Purpose: a window for the red and green status lamps under the tail of a small drone, which also keeps dust out of the electronics.

Datum: the middle of the opening, on the land inside the belly cover. The opening is 7.2 mm across the craft and 2.6 mm along it, with 0.5 mm corners, and passes 1.5 mm down to the outer surface. The land around it measures 8.8 × 4.2 mm. The lamps hang 2.0 mm above the land, 1.6 mm to either side of the middle. A rib of the cover stands 2.65 mm toward the tail.

The piece goes in from inside before the cover is closed, and must not fall out or stand proud below, where the craft may scrape the ground. Quantity: 50,000 a year.

Polycarbonate is clear and tough enough for a window near the ground, and a simple two-part injection mould makes this stepped block.

The upper step is a flange of 8.8 × 4.2 mm and 1 mm thick. It covers the whole land, overlaps the opening by 0.8 mm all round and cannot drop through; the overlap also gives the glue its area away from the visible face. It leaves 1.0 mm of air under the lamps and 0.55 mm to the rib behind.

The lower step fills the opening with 0.05 mm to spare on each side. It is 1 mm deep in an opening of 1.5 mm, so its face stays 0.5 mm inside the belly's surface and is spared the scraping. A 0.2 mm chamfer round that face leads it in.

CAD program (CadQuery, mm):

```python
"""Tail lens."""

import cadquery as cq

TAIL_LIGHT_W = 7.2
TAIL_LIGHT_L = 2.6
LENS_T = 1
LENS_RIM = 0.8

rim = (
    cq.Workplane("XY")
    .box(
        TAIL_LIGHT_W + 2 * LENS_RIM,
        TAIL_LIGHT_L + 2 * LENS_RIM,
        LENS_T,
        centered=(True, True, False),
    )
    .edges("|Z")
    .fillet(0.5)
)

plug = (
    cq.Workplane("XY", origin=(0, 0, -LENS_T))
    .box(TAIL_LIGHT_W - 0.1, TAIL_LIGHT_L - 0.1, LENS_T, centered=(True, True, False))
    .edges("|Z")
    .fillet(0.45)
    .faces("<Z")
    .edges()
    .chamfer(0.2)
)

result = rim.union(plug)
```
